A drone carries its cargo, up to 6 kg in a box about 140 mm wide, on this flat support under its body. Two side hangers hold it, their inner faces 154 mm apart. Each has a groove 7.25 mm deep, 2.75 mm high and 238 mm long, with 2.9 mm tapping screws from below, 3.5 mm behind its inner face, at the middle and 100 mm either side. A camera unit of 0.3 kg hangs beneath on four M3 screws at (±34, ±35) mm from the centre, and nothing may stand up under the box. Loads of many sizes are strapped on. A hard landing presses the cargo down with about 1.6 kN. Outdoor use; 60 a year.

The landing decides the thickness. With 1.6 kN spread over 140 mm, between screw lines 161 mm apart, the middle carries about 36 N·m. Slots leave 142 mm of metal there. At 2.5 mm thick that gives 245 MPa, under the 276 at which 6061 yields. The hangers' grooves take 2.5 mm sheet as well.

Narrower loads are too much for 6061. At 6 kg, one less than about 118 mm wide would bend a tray of it for good in such a landing. One that bears on a line down the middle gives 64 N·m and 435 MPa. So the sheet is 7075-T6, which yields at about 500. At 2 mm thick that line would give 680 MPa, too much for 7075 as well.

The outline is 168 × 238 mm, so each side reaches 7 mm into its groove and rests there along its whole length. The six screws only keep it in place.

For straps of any layout I cut twenty slots of 22 × 5 mm, four more near the sides and one wide slot at each end. All but the end slots run fore and aft. The four side slots have their centres 73.5 mm from the middle and run from 71 to 76 mm, in the gap between box and hanger. A 140 mm box covers the tray out to 70. With their centres at 64 mm the slots would end at 66.5, under the box, and no strap could come up beside it.

It is one sheet with no bends, cut by water jet, as a laser leaves fine cracks along the edges of 7075. It is painted, as 7075 corrodes sooner outdoors than 6061. The four camera screws are countersunk, so the top stays flat under the box.

The part in CadQuery (millimetres):

```python
"""Tray."""

import cadquery as cq

CLEAR = {2.5: 2.9, 3: 3.4, 4: 4.5, 6: 6.6}  # clearance holes
TRAY_X = 77
TRAY_Y = 119
TRAY_TONGUE = 7
TRAY_T = 2.5  # 7075-T6 sheet, as narrow loads would bend 6061 for good
SUNK_HEAD_D = 6.72  # ISO 10642, M3
TRAY_SCREW_YS = (-100, 0, 100)
TRAY_SLOT, TRAY_GRID, TRAY_SIDE_SLOT, STRAP_SLOT_Y = (22, 5), (20, 50), (73.5, 61), 101  # the side slots lie between box and hanger
GIMBAL_SCREW = (34, 35)


def corners(x, y):
    return [(x, y), (-x, y), (-x, -y), (x, -y)]


TRAY_SCREW_X = TRAY_X + TRAY_TONGUE / 2

tray = (
    cq.Workplane("XY")
    .rect(2 * (TRAY_X + TRAY_TONGUE), 2 * TRAY_Y)
    .extrude(TRAY_T)
    .edges("|Z")
    .fillet(2)
    .faces(">Z")
    .workplane(origin=(0, 0, TRAY_T))
    .tag("top")
    .rarray(*TRAY_GRID, 5, 4)
    .slot2D(*TRAY_SLOT, 90)
    .cutThruAll()
    .workplaneFromTagged("top")
    .pushPoints(corners(*TRAY_SIDE_SLOT))
    .slot2D(16, 5, 90)
    .cutThruAll()
    .workplaneFromTagged("top")
    .pushPoints([(0, STRAP_SLOT_Y), (0, -STRAP_SLOT_Y)])
    .slot2D(27, 4)
    .cutThruAll()
    .workplaneFromTagged("top")
    .pushPoints([(side * TRAY_SCREW_X, y) for side in (1, -1) for y in TRAY_SCREW_YS])
    .hole(CLEAR[3])
    .workplaneFromTagged("top")
    .pushPoints(corners(*GIMBAL_SCREW))
    .cskHole(CLEAR[3], SUNK_HEAD_D, 90)
)

result = tray
```
